Three of these hold the robot's column to its base, so we need 600 a year. The column is an aluminium tube of 218 mm bore and 3 mm wall. It is lowered over everything that stands on the base, and rests in the base itself. The lug only keeps it from lifting or turning when a seal drags on it or somebody pulls a cable.

The lug stands inside the tube on the base's flat floor, which is 10 mm thick and can be reached from below until the robot is installed. The column has a 4.5 mm hole on the lug's centre line, 12 mm above the floor. It must come off from outside with the robot bolted down. An O-ring seals the tube 13.5 mm below that hole, so don't pull the wall out of shape.

Stay within 11 mm either side of the hole and at least 96.5 mm from the column's axis. It is dry in there, 15 to 40 °C.

The lug has to grip a thin tube from inside without denting it. I mill it from 6061-T6, 20 mm wide, 18 mm high and 12 mm deep, and anodise it.

Its outer face is cut to a diameter of 217.92 mm, which leaves 0.04 mm to the column's bore. A flat face of that width would touch only at its edges and leave 10² / (2 × 109) = 0.46 mm behind the screw, and the 3 mm wall would be drawn into that gap.

An M4 thread runs right through, 12 mm up, so the column is released by one screw per lug from outside. Two M4 threads in the foot, 12 mm apart and 11.5 mm deep, take screws from under the floor. Two of them keep the lug from turning while the column's screw is tightened, and they pass 2 mm clear of its thread on either side.

The top edges are chamfered 1 mm, to lead the column down over the lug.

The part in build123d (millimetres):

```python
"""Column lug. The origin is on the base's floor, midway between the foot's two threads and 102 mm from the column's axis; X points out to the wall."""

import math
from build123d import *

PITCH = {2: 0.4, 2.5: 0.45, 3: 0.5, 4: 0.7, 5: 0.8, 6: 1, 10: 1}
PILOT_PLAY = 0.04
FLOOR_Z = 10  # the flange's top inside the column
COLUMN_D = 224
COLUMN_WALL = 3
COLUMN_BORE = COLUMN_D - 2 * COLUMN_WALL
LUG_R = 102
LUG_W = 20
LUG_H = 18
LUG_EDGE = 1
LUG_SCREW_Y = 6
COLUMN_SCREW_Z = 22
UP = (0, 0, 1)
DOWN = (0, 0, -1)
STAND, HANG = (Align.CENTER, Align.CENTER, Align.MIN), (Align.CENTER, Align.CENTER, Align.MAX)
CUT = Mode.SUBTRACT


def polar(radius, angle, centre=(0, 0)):
    return centre[0] + radius * math.cos(math.radians(angle)), centre[1] + radius * math.sin(math.radians(angle))


def seat(point, way):
    """A place on a face, with its z pointing out of the metal."""
    return Location(Plane(origin=point, z_dir=way))


def on(points, z, way=UP):
    return [seat((x, y, z), way) for x, y in points]


def around(radius, z, angles):
    return [seat((*polar(radius, a), z), (*polar(1, a), 0)) for a in angles]


LUG_FEET = [(0, side * LUG_SCREW_Y) for side in (-1, 1)]
LUG_THREAD = around(COLUMN_BORE / 2 - LUG_R, COLUMN_SCREW_Z - FLOOR_Z, [0])


def disc(d, z0, z1, at=((0, 0),), mode=Mode.ADD):
    with Locations(*[(x, y, z0) for x, y in at]):
        Cylinder(d / 2, z1 - z0, align=STAND, mode=mode)


def block(xs, ys, zs, mode=Mode.ADD):
    with Locations((xs[0], ys[0], zs[0])):
        Box(xs[1] - xs[0], ys[1] - ys[0], zs[1] - zs[0], align=Align.MIN, mode=mode)


def across(width, middle=0):
    return middle - width / 2, middle + width / 2


def drill(seats, d, depth, point=False):
    with Locations(*seats):
        Cylinder(d / 2, depth, align=HANG, mode=CUT)
        if point:
            with Locations((0, 0, -depth)):
                Cone(0, d / 2, 0.3 * d, align=HANG, mode=CUT)


def tap(seats, thread, depth, run_out=3):
    """A blind thread, with its core hole so many pitches deeper."""
    drill(seats, thread, depth)
    drill(seats, thread - PITCH[thread], depth + run_out * PITCH[thread], point=True)


with BuildPart() as lug:
    block((-5, 8), across(LUG_W), (0, LUG_H))
    disc(COLUMN_BORE - 2 * PILOT_PLAY, 0, LUG_H, [(-LUG_R, 0)], Mode.INTERSECT)
    chamfer(lug.edges().group_by(Axis.Z)[-1], LUG_EDGE)
    tap(on(LUG_FEET, 0, DOWN), 4, 11.5)
    drill(LUG_THREAD, 4, LUG_W)

result = lug.part
```
